- Shoots oil or liquid seasoning into the open mouth of a cooking drum some 430 mm away.
- Flow 1.2 litres a minute. The liquid must leave as one jet at 2.5 to 3 m/s to get there.
- Sits in an 8.2 mm hole in a 1.5 mm stainless strip and stays on it for good; the strip is unscrewed for washing.
- Behind the strip, a push-in union for 8 mm tube goes on. It grips 16 mm and must stay at least 3 mm clear of the strip's back.
- The union, 14 mm across, is pulled off and pushed on again at cleaning.
- Food contact, steam and grease; 900 needed a year.

The bore follows from the jet: 1.2 l/min through 3 mm leaves at 2.8 m/s. It runs straight through, so a brush or wire can clean it.

A round part with a bore and one shoulder is turned from 304 bar, which suits food and welds to the strip. The head is 12 mm across and 6 mm high, so its shoulder covers the 8.2 mm hole by 1.9 mm all round. A 2 mm chamfer on its front leaves a flat of 8 mm round the outlet.

The stub is 8 mm across, as the union wants, and 21 mm long: 1.5 for the strip, 3.5 free behind it and 16 in the union. Its end has a 0.6 mm chamfer, so that it does not cut the union's O-ring.

The part in build123d (millimetres):

```python
"""Nozzle. 1.2 l/min leave its 3 mm bore at 2.8 m/s. Its shoulder sits on the strip's front at z = 0; the jet leaves toward +z."""

from math import hypot, radians, sin, tan
from build123d import *

TUBE_D = 8
NOZZLE_STUB = 21


def outline(corners):
    """A face from corners (x, y) or (x, y, radius)."""
    spots, ends = [Vector(c[0], c[1]) for c in corners], []
    for k, (c, p) in enumerate(zip(corners, spots)):
        back, ahead = (spots[k - 1] - p).normalized(), (spots[(k + 1) % len(spots)] - p).normalized()
        r, half = c[2] if len(c) > 2 else 0, radians(back.get_angle(ahead)) / 2
        ends.append((p + back * r / tan(half), p + (back + ahead).normalized() * (r / sin(half) - r), p + ahead * r / tan(half)) if r else (p,))
    edges = []
    for here, there in zip(ends, ends[1:] + ends[:1]):
        if len(here) == 3:
            edges.append(Edge.make_three_point_arc(*here))
        if (there[0] - here[-1]).length > 1e-6:
            edges.append(Edge.make_line(here[-1], there[0]))
    return Face(Wire(edges))


def turned(profile, plane=Plane.XY, mode=Mode.ADD):
    """Revolves corners (radius, height) about the plane's normal."""
    revolve(plane.location * (Plane.XZ * outline(profile)), Axis(plane.origin, plane.z_dir), mode=mode)


def broken(profile):
    """A turned profile whose corners with a third number get a chamfer of that size."""
    out = []
    for k, (r, z, *c) in enumerate(profile):
        for other in (profile[k - 1], profile[(k + 1) % len(profile)]) if c else ():
            far = hypot(other[0] - r, other[1] - z)
            out.append((r + (other[0] - r) * c[0] / far, z + (other[1] - z) * c[0] / far))
        out += [] if c else [(r, z)]
    return out


NOZZLE = broken([(1.5, -NOZZLE_STUB), (TUBE_D / 2, -NOZZLE_STUB, 0.6), (TUBE_D / 2, 0), (6, 0), (6, 6, 2), (1.5, 6)])

with BuildPart() as part:
    turned(NOZZLE)

result = part.part
```
